Needed: 2,000 a year of the cup that holds the motor in a robot's largest joints. z = 0 is the link's seat, z toward the output, angles seen from there.

- Link: Ø93 bore 12 deep; twelve M4 threads on Ø102 from 15°; 3 mm pin at 30°.
- Stator: Ø84.95, stack from z = −19 to −6, coils back to −26.
- Rear bearing: 42 × 7, z = −35 to −28. A wave spring and a 0.3 shim (Ø41.5) sit behind it; 250 N of thrust may shift the shaft only 0.15.
- Front plate: Ø110 rim at z = 4, with a Ø84.99 spigot, 2 long. Four M2 screws at 0°, 90°, 180° and 270° on Ø102 hold the unit together on the bench.
- Brake: Ø72, bore Ø46.4, against z = −33; three M3 screws on Ø63 from 60°.
- Motor lead: Ø5 in a Ø7 grommet, on Ø70 at 229°.
- Heat strap: two M3 screws on Ø79 at 158° and 173°.

The clamped rim passes 200 N·m. Motor heat must reach the link.

Stator and bearing must share one axis, and both can enter from the front. So the cup is turned, and both bores are cut in one chucking. 6061 leads the stator's heat to the link.

The rim is Ø110 and 4 thick, clamped between link and front plate. Twelve M4 screws at an assumed 4 kN, with friction of 0.15, hold 12 × 4000 × 0.15 × 0.051 = 367 N·m, above the 200 asked. A Ø92.92 pilot centres the cup in the link; behind it the wall round the stator is 2.5.

The floor is 5 thick, enough thread for the M3 screws of brake and heat strap. A Ø46.4 boss behind it centres the brake and, with the floor, houses the bearing.

In the boss, a ledge 1 wide stands 0.15 behind the shim. The spring takes up play until the thrust closes that gap. The ledge then bears 250 N on 96 mm², 2.6 MPa.

The model, in build123d:

```python
"""Motor housing 25. Here the link's seat is at z = -7: add 7 to each z for the brief's."""

import math
from collections import namedtuple
from types import SimpleNamespace
from build123d import *

LARGE_R = 60
BAND_WIDTH = 35
LEAD_IN = 0.5
PLAY = 0.02  # a side, at the boss that centres the brake: the least, as seats are bored H7 over and spigots turned under the size drawn
SOCKET_PLAY = 0.04  # a side, at a cartridge's pilot in its link
BOND = 0.02  # a pin's hole is so much wider where retaining compound holds it
BOARD = 1.6
SHIM, END_PLAY, STOP_LEDGE = 0.3, 0.15, 1  # the wave generator's thrust, to 250 N, overcomes the wave spring: a shim, picked at assembly, then stops on a ledge
ENCODER_GAP = 0.45
NONIUS_STEP = 3.6
BRIDGE_SCREW_R = 39.5
BRIDGE_SCREW_ANGLES = (187, 202)
TUBE_SKIM = 0.15
BUSH_WALL = 1
BRAKE_SCREW_ANGLES = (60, 180, 300)
KEEPER_ANGLES = (0, 90, 180, 270)
PITCH = {2: 0.4, 2.5: 0.45, 3: 0.5, 4: 0.7, 5: 0.8, 6: 1, 12: 1}
CLEARANCE = {2: 2.4, 2.5: 2.9, 3: 3.4, 4: 4.5, 5: 5.5}
COUNTERBORE = {2: 4.2, 2.5: 5, 3: 6, 4: 8}
RADIAL_STEPS = (2, 3, 4)  # for screws at the joint's output; this part has none of them
Way = namedtuple("Way", "rows columns pitch depth height pins grip latch", defaults=(3, 0))
WAY_14, WAY_10, WAY_8, WAY_6 = (Way(2, columns, 2.5, 13.3, 6.5, 12.9, 8, 3) for columns in (7, 5, 4, 3))
SMALL_3 = Way(1, 3, 2, 7.7, 4.8, 6.3, 2.5)
FINE_2 = Way(1, 2, 1.25, 5.6, 3.4, 4.5, 2)
Berth = namedtuple("Berth", "way facing along across")  # of a socket on a drive board: where its mouth lies, along and across the way that it faces
LARGE = dict(
    family="L", journal_d=30, bearing_d=42, bearing_width=7, seal_d=37, seal_width=4, seat_d=28, flats=26, end_d=25, end_seal_d=32, shaft_bore=21,
    tube_d=20, tube_bore=18, plate=3, spigot=2, flange=4, floor=5, cup_chamfer=LEAD_IN, spring=1.5, stator_length=27,
    brake_r=36, brake_bore_r=22.5, brake_nm=1.8, coil=8.5, armature=2, disc=2, brake_plate=1.5, disc_r=28, post_r=31.5, post_screw=3, post=8, brake_screw=10,
    encoder_r=28, pole_pairs=64, pole=1.28, encoder_shim_d=35, reader=4.5, reader_angle=35, board_r=38, board_flat=0, lead_r=35, lead_d=5, lead_hole=7, switch_step=5.8, switch_pitch=6.2, tie_height=8.5,
    ports=dict(inlet=Berth(WAY_10, 0, 5, -21), outlet=Berth(WAY_10, -20, 10, 21), motor=Berth(WAY_14, 90, 2, 23), brake=Berth(FINE_2, -18, 27.5, 0), battery=Berth(SMALL_3, 106, 22, 0)),
)


def cartridge(family, **sizes):
    """The sizes of one joint, and the levels along its axis that follow from them."""
    s = SimpleNamespace(**family, **sizes)
    s.pitch = 360 / s.screws
    s.teeth = s.face - s.spline  # back of the circular spline
    s.shoulder = -s.plate - s.flange  # where the cartridge sits in its link
    s.front_bearing = -s.plate - s.spigot
    s.front_seal = s.front_bearing + s.bearing_width + 0.5
    s.nose = s.front_seal + s.seal_width + 1
    s.stator_front = s.front_bearing - 1
    s.stator_rear = s.stator_front - s.stator_length
    s.overhang = (s.stator_length - s.stack) / 2
    s.cup_floor = s.stator_rear - 2
    s.cup_back = s.cup_floor - s.floor
    s.rear_bearing = s.cup_floor - s.bearing_width
    s.shim_back = s.rear_bearing - SHIM
    s.boss_end = s.rear_bearing - s.spring - 1
    s.boss_r = s.bearing_d / 2 + 2.2
    s.disc_back = s.cup_back - s.coil - s.armature - s.disc
    s.brake_back = s.disc_back - s.brake_plate
    s.brake_lead = s.cup_back - s.coil + 2
    s.board_level = s.brake_back - s.post
    s.track = s.board_level + s.reader + ENCODER_GAP  # face of the encoder ring
    s.encoder_seat = s.disc_back - 0.5  # the shaft's shoulder for its shim
    s.shaft_back = s.track - LEAD_IN
    s.reader_r = s.pole_pairs * s.pole / math.pi - NONIUS_STEP / 2 + 1  # its chips lie 1 inside its middle, between the ring's two tracks
    s.tube_back = s.board_level - BOARD
    s.rotor_d = s.journal_d + 2.8
    s.magnet_back = s.stator_rear + s.overhang - 1
    s.output_front = s.face + s.output
    s.band_front = s.face + 11
    s.link_face = s.band_front - BAND_WIDTH
    s.skirt_end = s.ring_top + s.screw + 1
    s.radial_level = s.face + 4
    s.mouth = s.output_front + s.pilot
    s.tube_front = s.mouth - 1.2
    s.tube_seat_r = s.tube_d / 2 - TUBE_SKIM
    s.board_bore_r = s.tube_d / 2 + BUSH_WALL
    s.dowel_angles = (s.dowel_skew, 180)  # so the next link goes on one way only
    return s


SIZE_25 = cartridge(
    LARGE, name="25", ratio=120, barrel_r=LARGE_R, ring_r=55, ring_screw_r=51, screw=4, screws=12, ring_screw=40, race_r=45, brim=3, ring_top=23,
    spline_r=42.5, spline=10, face=34, spline_screw_r=38.5, spline_screw=25, cam_r=30.7, o_rings=(90, 67), cord=1.5, pilot_r=46.5, collar=12,
    stator_r=42.5, stator_bore_r=26.5, stack=13, output_r=47, output=12, pilot=0, dowel=4, dowel_r=42.5, dowel_skew=4, radial_steps=RADIAL_STEPS,
    motor_nm=1.5, kt=0.098, rated=87, mean=140, peak=200, grams=dict(flexspline=150, spline=190, cam=230, outer=440, inner=420, stator=330, magnets=130, brake=270, disc=30),
)
KEEPER = 2
CLOCK_PIN = 3
FLIP = Rot(180, 0, 0)
POINT = math.tan(math.radians(20))  # a 140 degree drill's point, for each mm of radius
PROUD = 0.1  # a cutting body stands so far out of the face that it opens
Bores = namedtuple("Bores", "spots d depth tap seat sink ream through", defaults=(0, None, 0, False, False))


def cornered(points):
    """An outline of (r, z) points; a third number chamfers that corner."""
    out = []
    for before, here, after in zip([points[-1], *points], points, [*points[1:], points[0]]):
        if len(here) == 2:
            out.append(here)
            continue
        for other in (before, after):
            share = here[2] / math.dist(other[:2], here[:2])
            out.append((here[0] + (other[0] - here[0]) * share, here[1] + (other[1] - here[1]) * share))
    return out


def spun(points):
    """The solid of an outline turned about z."""
    with BuildPart() as solid:
        with BuildSketch(Plane.XZ):
            Polygon(*cornered(list(points)), align=None)
        revolve(axis=Axis.Z)
    return solid.part


def circle(r, z, angles, down=False):
    """Places on a circle, looking up or down the axis."""
    return [Rot(0, 0, angle) * Pos(r, 0, z) * (FLIP if down else Pos()) for angle in angles]


def drill(holes):
    """Cuts each family of holes: counterbore or countersink, thread, and the drill's point if it is blind."""
    for h in holes:
        r = h.d / 2
        core = r - PITCH[h.d] / 2 if h.tap and not h.through else r
        mouth = [(h.seat[0] / 2, PROUD), (h.seat[0] / 2, -h.seat[1]), (r, -h.seat[1])] if h.seat else [(h.sink / 2 + PROUD, PROUD), (r, r - h.sink / 2)] if h.sink else [(r, PROUD)]
        thread = [(r, -h.tap), (core, -h.tap)] if core < r else []
        end = -h.depth - PROUD * h.through
        tool = spun([(0, PROUD), *mouth, *thread, (core, end), (0, end - core * POINT * (not h.through))])
        add([spot * tool for spot in h.spots], mode=Mode.SUBTRACT)


def screw_angles(s):
    return [s.pitch * (k + 0.5) for k in range(s.screws)]


def housing_outline(s):
    bore, body, front, pilot = s.bearing_d / 2, s.stator_r + 2.5, -s.plate, s.pilot_r - SOCKET_PLAY
    seat, stop, pocket = s.stator_rear + s.overhang, s.shim_back - END_PLAY, s.rear_bearing - s.spring
    return [
        (bore - 3.5, s.boss_end), (s.boss_r - PLAY, s.boss_end, LEAD_IN), (s.boss_r - PLAY, s.cup_back), (body, s.cup_back, s.cup_chamfer), (body, s.shoulder - 8), (pilot, s.shoulder - 7),
        (pilot, s.shoulder), (s.ring_r, s.shoulder, 0.3), (s.ring_r, front, 0.3), (s.stator_r, front, LEAD_IN), (s.stator_r, seat), (s.stator_r - 1, seat), (s.stator_r - 1, s.cup_floor),
        (bore, s.cup_floor, LEAD_IN), (bore, stop), (bore - STOP_LEDGE, stop), (bore - STOP_LEDGE, pocket), (bore - 3.5, pocket),
    ]


def lead_angle(s, name):
    """Where the lead of the motor or the brake comes up, in line with its plug."""
    berth = s.ports[name]
    return -berth.facing - math.degrees(math.asin(berth.across / s.lead_r))


def lead_place(s):
    """Of the hole in the housing's floor that the motor's lead passes."""
    return circle(s.lead_r, s.cup_back, [lead_angle(s, "motor")])[0]


def housing_holes(s):
    bridge = [Bores(circle(BRIDGE_SCREW_R, s.cup_back, [-angle for angle in BRIDGE_SCREW_ANGLES], down=True), 3, s.floor, s.floor, through=True)] if s is SIZE_25 else []
    return [
        Bores(circle(s.ring_screw_r, s.shoulder, screw_angles(s), down=True), CLEARANCE[s.screw], s.flange, through=True),
        Bores(circle(s.ring_screw_r, s.shoulder, KEEPER_ANGLES, down=True), CLEARANCE[KEEPER], s.flange, seat=(COUNTERBORE[KEEPER], KEEPER + 0.2), through=True),
        Bores(circle(s.ring_screw_r, s.shoulder, [s.pitch], down=True), CLOCK_PIN + BOND, s.flange, ream=True, through=True),
        Bores(circle(s.post_r, s.cup_back, BRAKE_SCREW_ANGLES, down=True), s.post_screw, s.floor, s.floor, through=True),
        Bores([lead_place(s) * FLIP], s.lead_hole, s.floor, through=True), *bridge,
    ]


s = SIZE_25

with BuildPart() as housing:
    add(spun(housing_outline(s)))
    drill(housing_holes(s))

result = housing.part
```
